- Carries current and force to the moving contact of a 12 kV vacuum interrupter: 630 A, 20 kA for 4 s, 2,000 N. Heights in mm from its lower end, contacts open.
- Lower end: a copper link is clamped against it by an M12 stud and nut, at 30 N m. The stud's thread is in a steel bush, 16 outside, brazed in from 1 to 27.
- Plastic guide from 39 to 74, slid on from below: bore 25.2, with a flat 11.1 from the axis that stops rotation.
- A sheet-metal shield with a hole of 25 is brazed on, its top at 118.5. A thin bellows hangs from it and must not be twisted when the nut is tightened. Spanners reach only the lowest 30.
- Contact disc: back at 134, with a socket 12 across and 3 deep; brazed.
- Moves 11 up, 10,000 times.
- 3,600 a year.

The stem is turned from oxygen-free copper, which conducts well and can be brazed in vacuum. At 25 across it fits the guide and carries 630 / 479 = 1.3 A/mm². Round the steel bush 241 mm² of copper are left: 2.6 A/mm², and 52 N/mm² under the nut's 30 / (0.2 × 0.012) = 12.5 kN.

Brazing leaves copper soft, which is why the thread is in a bush.

One flat, 1.5 deep, runs from the lower end up to 85. The guide can thus slide on from below, and the flat still reaches 11 past it with the contacts open. Two more flats, 21 across and 20 long, begin 2 above the end. A spanner holds the stem there while the nut is tightened, so the bellows bears none of the 30 N m.

A collar 32 across at 118.5 gives the shield's braze a ring 3.5 wide. A spigot 12 across and 3 high centres the disc. The lower end is silvered after brazing, as its joint is only bolted.

The model, in CadQuery:

```python
"""Moving stem. Up from the flexible link. The long flat runs in the guide; by the two short ones a crowfoot holds the stem against the stud nut's 30 N m, at 49 MPa."""

import cadquery as cq

LEDGE_Z = (353, 535)
LOWER_T = 12
GAP = 11
END_CAP_T = 1.5
SCREEN_T = 1
GUIDE_FLANGE = 6
BOTTLE_Z = LEDGE_Z[0] + GUIDE_FLANGE
STEM_D = 25
STEM_FLAT = 11
STEM_FLAT_LENGTH = 85
DISC_T = 8
FIXED_FACE_Z = 456
STEM_SPANNER, STEM_SPANNER_SPAN = 21, (2, 22)  # two flats inside the flexible link's loop
STEM_BUSH_D, STEM_BUSH_SPAN = 16, (1, 27)  # from the moving stem's end
DISC_SPIGOT = (12, 3)
BELLOWS_LENGTH = 60
BELLOWS_Z = BOTTLE_Z + END_CAP_T
FLEX_T = 6
FLEX_HEIGHT = 44
FLEX_Z = LEDGE_Z[0] - LOWER_T - FLEX_HEIGHT
STEM_Z = FLEX_Z + FLEX_T

collar, disc = BELLOWS_Z + BELLOWS_LENGTH + SCREEN_T - STEM_Z, FIXED_FACE_Z - GAP - DISC_T - STEM_Z

stem = (
    cq.Workplane("XZ")
    .polyline([
        (0, 0),
        (STEM_D / 2, 0),
        (STEM_D / 2, collar),
        (16, collar),
        (16, collar + 5),
        (STEM_D / 2, collar + 9),
        (STEM_D / 2, disc),
        (0, disc),
    ])
    .close()
    .revolve(360, (0, 0, 0), (0, 1, 0))
)
stem = stem.edges("<Z").fillet(0.5)
stem = stem.edges(cq.selectors.NearestToPointSelector((0, 0, collar + 5))).fillet(1)
stem = stem.edges(cq.selectors.NearestToPointSelector((0, 0, collar + 9))).fillet(2)

spigot = cq.Workplane("XY", origin=(0, 0, disc)).circle(DISC_SPIGOT[0] / 2).extrude(DISC_SPIGOT[1])

guide_flat = (
    cq.Workplane("XY")
    .box(STEM_D - STEM_FLAT, 2 * STEM_D, STEM_FLAT_LENGTH, centered=(False, True, False))
    .translate((STEM_FLAT, 0, 0))
)

spanner_flats = (
    cq.Workplane("XY", origin=(0, 0, STEM_SPANNER_SPAN[0]))
    .rarray(1, STEM_SPANNER + STEM_D, 1, 2)
    .rect(2 * STEM_D, STEM_D)
    .extrude(STEM_SPANNER_SPAN[1] - STEM_SPANNER_SPAN[0])
)

bush_bore = cq.Workplane("XY").circle(STEM_BUSH_D / 2).extrude(STEM_BUSH_SPAN[1])

result = stem.union(spigot).cut(guide_flat).cut(spanner_flats).cut(bush_bore)
```
